An enclosed linear actuator, 85 mm wide and 579 mm between its end plates, needs one cover design that closes either side when turned end for end, 4,000 a year. Measured from the centre plane (x), mid-length (y) and the machine's surface (z), it screws to a base tongue at x 39.5, z 20.5 to 29.5 (M3 at z 25, y 0, ±125, ±250), and to end blocks at x 39.5 (M3 at z 65.4, y ±277.5). Above, it carries half of a 58 x 0.15 mm steel sealing strip at z 72.7, held by a 3 x 1.5 mm dovetail magnet, and clears a 47 mm carriage neck and carriage wings at z 74; outside, it holds two 4 mm C-slot switches at z 53.5 and 59, and a 16 mm hole plug with a head 20 x 1.5 mm at y -140, z 39.5, in dust and dry chips. On the left side the hole comes to y 140, where, with the plug out, a grease nozzle must reach the carriage's three nipples, two at z 35 and one at z 44.7, as each is moved behind it.

Everything but the holes runs the full length, so the cover is a 6063-T6 extrusion, sawn to 578.4 mm, which leaves 0.3 mm at each end plate.

The wall is 3 mm where it laps the tongue, enough to sink M3 heads. Between z 29 and 50 the outside steps in 1.5 mm, so the plug's head lies flush and the wall there is 1.5 mm. A rib behind the two switch slots leaves 1.15 mm under their floors.

The top turns inward to x 24.5. Two covers thus leave a 49 mm slot, 1 mm clear of the neck on each side. A rebate 0.3 mm deep and 59 mm wide across both covers keeps the strip below the top face, and the undercut groove at x 27.2 holds the magnet under the strip's edge.

The plug hole is off centre. Turned end for end, the same drilled part puts it at the other end on the other side.

The model, in build123d:

```python
"""Side cover. Drawn as the right cover; turned end for end it is the left one, with its grease hole near home. On the right the hole stays plugged."""

import math
from build123d import *

BODY_W = 85
BODY_L = 585  # from the motor plate, with the end plate
BODY_H = 73
BODY_R = 1.5
HOME_Y = -84.5  # middle of the carriage at home, from the motor plate; from mid-length it is at 205
END_PLATE_T = 6
FAR_Y = END_PLATE_T - BODY_L
MID_Y = FAR_Y / 2
PROFILE_L = -FAR_Y - 0.6  # the sawn profiles stay clear of both plates
CLEAR = {3: 3.4, 4: 4.5, 5: 5.5}
CSINK = {3: 6.8, 4: 9}  # for ISO 10642
WALL_Z = 20.5
TONGUE_X = 39.5
SLOT_W = 49
LIP_Z = 69
BAND_Z, BAND_DEEP = (29, 50), 1.5
GROOVE_Z, GROOVE_D, GROOVE_MOUTH, GROOVE_DEEP = (53.5, 59), 4.25, 3.05, 4.85  # C-slots for 4 mm magnetic switches, one for each limit
GROOVE_X = BODY_W / 2 - GROOVE_DEEP + GROOVE_D / 2
RIB_X, RIB_Z = 36.5, (50.2, 62.3)  # behind the C-slots
SIDE_SCREW_Y, SIDE_SCREW_Z = [125 * k for k in range(-2, 3)], 25
STRIP_W = 58
REBATE_W = STRIP_W + 1
LAND_Z = BODY_H - 0.3  # the strip lies here
MAGNET_X, MAGNET_TOP, MAGNET_FOOT, MAGNET_T = 27.2, 2.4, 3, 1.5
BLOCK_L = 24
BLOCK_SIDE_Z = 65.4
BLOCK_Y = -MID_Y - BLOCK_L / 2  # from the middle of the base
PLUG_HOLE = 16
PLUG_AT = 65
PLUG_Y, PLUG_Z = HOME_Y - PLUG_AT - MID_Y, sum(BAND_Z) / 2
RIGHT = (1, 0, 0)
DRIVE = (0, 1, 0)


def facing(at, out):
    """A place on a face whose normal is out."""
    return Location(Plane(origin=at, x_dir=DRIVE if out[0] else RIGHT, z_dir=out))


def rounded_polygon(corners):
    """A sketch through corners (u, v, radius)."""
    with BuildSketch() as outline:
        Polygon(*[corner[:2] for corner in corners], align=None)
        for radius in sorted({r for _, _, r in corners if r}):
            spots = [(u, v) for u, v, r in corners if r == radius]
            fillet([p for p in outline.vertices() if any(math.dist((p.X, p.Y), spot) < 1e-4 for spot in spots)], radius)
    return outline.sketch


def side_cover_corners(grooves=()):
    """The cover's section; grooves are further corners in the outer face, above the band."""
    side, (low, high) = BODY_W / 2, BAND_Z
    return [(TONGUE_X, WALL_Z + 0.2, 0.5), (side, WALL_Z + 0.2, 0.4), (side, low - 0.5, 0.4), (side - BAND_DEEP, low, 0.5),
            (side - BAND_DEEP, high, 0.5), (side, high + 0.5, 0.4), *grooves, (side, BODY_H, BODY_R), (REBATE_W / 2, BODY_H, 0), (REBATE_W / 2, LAND_Z, 0),
            (MAGNET_X + MAGNET_TOP / 2, LAND_Z, 0), (MAGNET_X + MAGNET_FOOT / 2, LAND_Z - MAGNET_T, 0),
            (MAGNET_X - MAGNET_FOOT / 2, LAND_Z - MAGNET_T, 0), (MAGNET_X - MAGNET_TOP / 2, LAND_Z, 0),
            (SLOT_W / 2, LAND_Z, 0.4), (SLOT_W / 2, LIP_Z, 1.5), (TONGUE_X, LIP_Z, 0.5),
            (TONGUE_X, RIB_Z[1], 0.5), (RIB_X, RIB_Z[1], 2), (RIB_X, RIB_Z[0], 2), (TONGUE_X, RIB_Z[0], 0.5)]


SIDE_SCREWS = [(y, SIDE_SCREW_Z) for y in SIDE_SCREW_Y] + [(y, BLOCK_SIDE_Z) for y in (-BLOCK_Y, BLOCK_Y)]

with BuildPart() as cover:
    with BuildSketch(Plane.XZ):
        add(rounded_polygon(side_cover_corners()))
        with Locations(*[(GROOVE_X, z) for z in GROOVE_Z]):
            Circle(GROOVE_D / 2, mode=Mode.SUBTRACT)
            Rectangle(GROOVE_DEEP, GROOVE_MOUTH, align=(Align.MIN, Align.CENTER), mode=Mode.SUBTRACT)
    extrude(amount=PROFILE_L / 2, both=True)
    with Locations(*[facing((BODY_W / 2, y, z), RIGHT) for y, z in SIDE_SCREWS]):
        CounterSinkHole(CLEAR[3] / 2, CSINK[3] / 2, BODY_W / 2 - TONGUE_X, 90)
    with Locations(facing((BODY_W / 2, -PLUG_Y, PLUG_Z), RIGHT)):
        Hole(PLUG_HOLE / 2, BODY_W / 2 - TONGUE_X)

result = cover.part
```
